Part: wrist housing of a robot arm that carries cups. It holds two joint cartridges at right angles. Both have a 43 mm case, a 55 mm flange and six M2.5 screws on a 49 mm circle, and need 59 mm behind their face.

Datum: where the pitch axis and the tool axis cross.

- Pitch joint: face at +4 mm on the pitch axis. The forearm sits on the joint's output at +34 mm with a 48 mm boss. Its broad face is at +37 mm, with a lip seal reaching 66 mm diameter that runs on the housing's end.
- Opposite end: a lid with a 55.8 mm spigot and O-ring, on three M2.5 screws.
- Tool joint: face 92 mm out on the tool axis. A rotating bell, 57 mm bore, covers the housing from 60 mm outward. Its seal runs on a pressed sleeve, 55 mm bore, 10 mm long, at 60 to 65 mm.
- A decorative head is held by one M5 screw from above, at -2 mm on the pitch axis.
- The tool joint's leads pass to the lid's side.

Peak 13 N m at the pitch joint, 8 N m at the tool joint. Steam and splashes. 200 a year.

Two precise seats at 90° and a ground sleeve's seat want one solid piece. I mill it from 6061: all bores and the sleeve's seat in the square block, then the outside in two halves, then paint.

The barrel is 68 mm across and runs from -55 to +35 mm, just enough for the pitch joint's length. A 12 mm web inside carries that joint. The head's M5 thread goes into the same web, where there is metal; the wall beside it is only 6 mm.

The neck is 56 mm, but its last 34 mm are cut to 55.02 mm. That makes a press fit for the sleeve, a shoulder at 58 mm to press it against, and about 1 mm of air under the bell. Round the 43 mm bore 6 mm of wall remain, enough for the M2.5 threads. There 13 N m make about 1.3 MPa.

The neck's bore stops at 31 mm. An off-centre 12 mm hole takes the leads, and a plug, through to the barrel.

CAD program (CadQuery, mm):

```python
"""Wrist: z along the pitch axis, x along the tool axis, and -y is up."""

import math
import cadquery as cq

WRIST_D = 68
NECK_D = 56
BLEND = 5
WRIST_Z = (-55, 35)
WRIST_NECK = 92
WALL = 6
SMALL = dict(od=55, out=30, ring_pcd=49, ring_m=2.5, case=43)
PRESS = 0.02
WRIST_FACE = WRIST_Z[1] - 1 - SMALL["out"]
WEAR_SLEEVE, TRACK_L = (55, 55.56, 10), 34  # the lip's track on a neck, and its shoulder from the neck's face
PITCH = {2.5: 0.45, 3: 0.5, 4: 0.7, 5: 0.8, 6: 1, 8: 1.25, 12: 1}
MIDDLE = [(0, 0)]


def polar(r, angle):
    return r * math.cos(math.radians(angle)), r * math.sin(math.radians(angle))


def circle_of(d, count, start=0):
    return [polar(d / 2, start + 360 * k / count) for k in range(count)]


def boss(d, z, at=MIDDLE, plane="XY"):
    return cq.Workplane(plane).workplane(offset=min(z)).pushPoints(at).circle(d / 2).extrude(max(z) - min(z))


def tapped(d, z, at=MIDDLE, plane="XY"):
    """A blind thread from z[0] to z[1], drilled three pitches deeper."""
    end = z[1] + math.copysign(3 * PITCH[d], z[1] - z[0])
    return boss(d, z, at, plane).union(boss(round(d - PITCH[d], 2), (z[1], end), at, plane))


def turned(points, plane="XZ"):
    """A profile of points (radius, height), turned about the plane's y."""
    return cq.Workplane(plane).polyline(points).close().revolve(360, (0, 0), (0, 1))


def ring_screws(s):
    return circle_of(s["ring_pcd"], 6)


NECK = cq.Plane(origin=(0, 0, 0), xDir=(0, 0, -1), normal=(1, 0, 0))  # the axis of a neck, seen from its face


def seat(s, face, depth, plane="XZ"):
    """The bore that centres a cartridge, with its lead-in."""
    r = s["case"] / 2
    return turned([(0, face), (r + 0.5, face), (r, face - 0.5), (r, face - depth), (0, face - depth)], plane)


def tee(barrel, z, neck, reach):
    """A barrel along z and a neck along x, blended into each other."""
    return (
        boss(barrel, z, plane=cq.Plane(origin=(0, 0, 0), xDir=(-1, 0, 0), normal=(0, 0, 1)))
        .union(boss(neck, (0, reach), plane=NECK))
        .edges("%BSPLINE")
        .fillet(BLEND)
    )


def sleeve_seat(reach):
    """The end of a neck, milled round in one set-up with its bore, and the shoulder that the wear sleeve is pressed against."""
    r = (WEAR_SLEEVE[0] + PRESS) / 2
    return turned([(r, reach), (r, reach - TRACK_L), (NECK_D, reach - TRACK_L), (NECK_D, reach)], "YX")


def cap_mouth(d, face):
    """The lead-in for a cap's O-ring, in a face that looks down."""
    r = d / 2 - WALL
    return turned([(0, face), (r + 0.5, face), (r, face + 0.5), (0, face + 0.5)])


def cap_screws(d):
    return circle_of(d - WALL, 3, 60)


WRIST_FLOOR, WRIST_LEAD, WRIST_WAY, HEAD_SCREW_Z = 31, 15, 12, -2

low, high = WRIST_Z
result = (
    tee(WRIST_D, WRIST_Z, NECK_D, WRIST_NECK)
    .cut(boss(SMALL["od"] + 2, (WRIST_FACE, high)))
    .cut(boss(WRIST_D - 2 * WALL, (low, WRIST_FACE - 12)))
    .cut(seat(SMALL, WRIST_FACE, 13))
    .cut(boss(SMALL["ring_m"], (WRIST_FACE - 13, WRIST_FACE), ring_screws(SMALL)))
    .cut(seat(SMALL, WRIST_NECK, WRIST_NECK - WRIST_FLOOR, "YX"))
    .cut(boss(WRIST_WAY, (20, WRIST_FLOOR + 1), [(WRIST_LEAD, 0)], NECK))
    .cut(tapped(SMALL["ring_m"], (WRIST_NECK, WRIST_NECK - 8), ring_screws(SMALL), NECK))
    .cut(tapped(2.5, (low, low + 7), cap_screws(WRIST_D)))
    .cut(cap_mouth(WRIST_D, low))
    .cut(sleeve_seat(WRIST_NECK))
    .cut(boss(5, (15, WRIST_D), [(0, HEAD_SCREW_Z)], "XZ"))
)
```
